- Receives 500 mL of filtrate under vacuum, then stores it. Level visible, marked every 100 mL.
- Heights are from the bench.
- Below: a separate moulded base is welded on at 7.5 mm. Its weld face is 110 mm across outside; its centring lip is 105.6 mm across and 1.5 mm high.
- Above: GL45 closures, 45 x 4, right hand, one start. They seal on the rim with a foam ring, 33 to 45 mm across, and reach 20 mm below it.
- A 10 mm spout hangs 11 mm into the neck; air must pass round it.
- Room: 120 mm across, rim no higher than 120 mm.
- Loads: 100 kPa from outside, 1 N·m on the thread, 6 N when lifted.
- Gloved grip of 100 mm at most; label of 60 x 35 mm.
- Watery liquids, 4 to 40 °C, irradiated once.
- Blow moulds close in two halves and have no base plug.
- 500,000 a year.

The level must show and the wall must stay stiff under vacuum, so this is clear polystyrene, blown in a mould of two halves. With no base plug, the bottom is blown as waste and cut off at 7.5 mm. The round corner below ends 1 mm short of the cut, so the weld gets a straight wall.

The wall is 2 mm. Full vacuum puts 0.1 x 55 / 2 = 2.8 MPa of hoop compression in the round body. Two hollows of 19 mm radius narrow the grip to 87 mm. They run along the mould's pull, and their edges are rounded by 5 mm.

The neck is 42.2 mm across above and below the thread, which is its root size, so the full 2 mm wall stands under the thread and a cap can run on past it. The bore is 38.2 mm, which leaves 14 mm all round the spout for air. The neck ring's top is 21.5 mm below the rim, clear of the closure. The label panel, 74 x 44 mm, is sunk by 0.3 mm.

The ticks up to 400 mL are cut 0.2 mm below the line of the side. The 500 mL tick, at 69 mm, lies on the shoulder's rounding, which starts at 67.3 mm and would take that depth away: only the tick's lower half would show, at most 0.07 mm deep. So this tick is cut 0.4 mm below the side's line, which leaves it 0.13 to 0.27 mm deep.

CAD program (FreeCAD, mm):

```python
"""Bottle."""

import FreeCAD as App
import Part
from FreeCAD import Vector

thread_d = 45
thread_lead = 2
thread_l = 10
thread_flank = 0.8
bottle_h, bottle_wall = 111.5, 2
base_r, seam_z = 55, 7.5
waist_r, waist_z = 54.5, 35
shoulder_r, shoulder_z, shoulder_blend = 52, 72, 8
neck_r, neck_z, neck_blend = 21.1, 85.5, 3  # at the thread's root: a cap runs on past the thread, and the whole wall stands under it
ring_r, ring_z, ring_h = 24, 88.5, 1.5
grip_x, grip_z, grip_r, grip_blend = 43.5, 45, 19, 5
label_w, label_h, label_z, label_corner, label_depth = 74, 44, 36, 3, 0.3
bottle_ticks, bottle_tick_depth = (19.5, 31, 43.5, 56.5, 69), 0.2  # 100 to 500 mL
top_tick_depth = 0.4  # from the side's line: the shoulder's rounding takes about half of it
tick_l, tick_w = 10, 0.6
thread_top, thread_end = bottle_h - thread_lead, bottle_h - thread_lead - thread_l
lid_r = 62


def revolved(edges):
    """The solid of revolution about Z of a closed profile in the XZ plane."""
    solid = Part.Face(Part.Wire(edges)).revolve(Vector(0, 0, 0), Vector(0, 0, 1), 360)
    if solid.Volume < 0:
        solid.reverse()
    return solid


def line(start, end):
    return Part.LineSegment(start, end).toShape()


def arc(center, radius, start, end):
    """An arc between two unit directions from its center."""
    middle = (start + end).normalize()
    return Part.Arc(center + start * radius, center + middle * radius, center + end * radius).toShape()


def engraving(depth, marks):
    """Marks, as prisms from the middle outwards, sunk into the round wall."""
    side = bottle_side()
    wall = inset_side(side, depth, side.LastParameter)
    top, bottom = wall.valueAt(wall.FirstParameter), wall.valueAt(wall.LastParameter)
    core = revolved([
        line(Vector(0, 0, top.z), top),
        wall,
        line(bottom, Vector(0, 0, bottom.z)),
        line(Vector(0, 0, bottom.z), Vector(0, 0, top.z)),
    ])
    return marks.cut(core)


def scale_ticks(heights):
    return Part.makeCompound([
        Part.makeBox(tick_l, lid_r, tick_w, Vector(-tick_l / 2, -lid_r, z - tick_w / 2))
        for z in heights
    ])


def bottle_side():
    curve = Part.BSplineCurve()
    curve.interpolate([Vector(base_r, 0, 0), Vector(waist_r, 0, waist_z), Vector(shoulder_r, 0, shoulder_z)])
    return curve.toShape()


def inward(side, u):
    """The unit normal of the side that points into the bottle."""
    tangent = side.tangentAt(u)
    return Vector(-tangent.z, 0, tangent.x).normalize()


def inset_side(side, inset, upper):
    """The side from parameter upper down to the base, moved inwards."""
    lower, steps = side.FirstParameter, 10
    points = []
    for i in range(steps + 1):
        u = upper + (lower - upper) * i / steps
        points.append(side.valueAt(u) + inward(side, u) * inset)
    curve = Part.BSplineCurve()
    curve.interpolate(points)
    return curve.toShape()


def bottle_body(inset=0):
    """The blown shape, solid, with its two grip hollows and the bottom that is cut off, drawn without its round corner; inset by the wall, the room inside."""
    top = bottle_h + inset
    side = bottle_side()
    neck = Vector(neck_r, 0, neck_z)
    shoulder = Vector(shoulder_r, 0, shoulder_z)
    slope = (shoulder - neck).normalize()
    below = Vector(slope.z, 0, -slope.x)

    # the shoulder's arc touches both the slope and the side
    low, high = side.FirstParameter, side.LastParameter
    for _ in range(60):
        u = (low + high) / 2
        shoulder_center = side.valueAt(u) + inward(side, u) * shoulder_blend
        if (shoulder_center - shoulder).dot(below) > shoulder_blend:
            low = u
        else:
            high = u
    neck_center = neck + slope * (neck_blend * (1 + below.x) / slope.x) - below * neck_blend

    neck_arc = arc(neck_center, neck_blend + inset, Vector(-1, 0, 0), below)
    shoulder_arc = arc(shoulder_center, shoulder_blend - inset, below * -1, inward(side, u) * -1)
    wall = inset_side(side, inset, u)
    rim = Vector(neck_r - inset, 0, top)
    base = wall.valueAt(wall.LastParameter)
    body = revolved([
        line(Vector(0, 0, top), rim),
        line(rim, neck_arc.valueAt(neck_arc.FirstParameter)),
        neck_arc,
        line(neck_center + below * (neck_blend + inset), shoulder_center - below * (shoulder_blend - inset)),
        shoulder_arc,
        wall,
        line(base, Vector(0, 0, base.z)),
        line(Vector(0, 0, base.z), Vector(0, 0, top)),
    ])

    for x in (grip_x + grip_r, -grip_x - grip_r):
        body = body.cut(Part.makeCylinder(grip_r + inset, 2 * base_r, Vector(x, -base_r, grip_z), Vector(0, 1, 0)))
    # the rims of the hollows: off the axis, and not in the XZ plane as the seams are
    rims = [e for e in body.Edges if abs(e.CenterOfMass.x) > 1 and e.BoundBox.YLength > 1]
    return body.makeFillet(grip_blend - inset, rims)


def bottle_form():
    """The bottle's outside, solid: body, neck ring, thread, scale in front, label panel behind."""
    label = Part.makeBox(label_w, lid_r, label_h, Vector(-label_w / 2, 0, label_z - label_h / 2))
    label = label.makeFillet(label_corner, [e for e in label.Edges if e.BoundBox.YLength > 1])
    scale_cut = engraving(bottle_tick_depth, scale_ticks(bottle_ticks[:-1]))
    top_tick_cut = engraving(top_tick_depth, scale_ticks(bottle_ticks[-1:]))
    label_cut = engraving(label_depth, label)

    ring = Part.makeCylinder(ring_r, ring_h, Vector(0, 0, ring_z))
    ring = ring.makeFillet(ring_h / 3, [e for e in ring.Edges if isinstance(e.Curve, Part.Circle)])
    # the thread runs out at both ends: a plain band leads in and keeps the rim whole
    band = revolved(Part.makePolygon([
        Vector(neck_r, 0, thread_end - thread_flank),
        Vector(thread_d / 2, 0, thread_end),
        Vector(thread_d / 2, 0, thread_top),
        Vector(neck_r, 0, thread_top + thread_flank),
        Vector(neck_r, 0, thread_end - thread_flank),
    ]).Edges)
    form = bottle_body().fuse(ring).fuse(band)
    return form.cut(scale_cut).cut(top_tick_cut).cut(label_cut)


bottom = Part.makeBox(2 * lid_r, 2 * lid_r, 2 * seam_z, Vector(-lid_r, -lid_r, -seam_z))
bottle = bottle_form().cut(bottom).cut(bottle_body(bottle_wall))

result = bottle
Part.show(result)
```
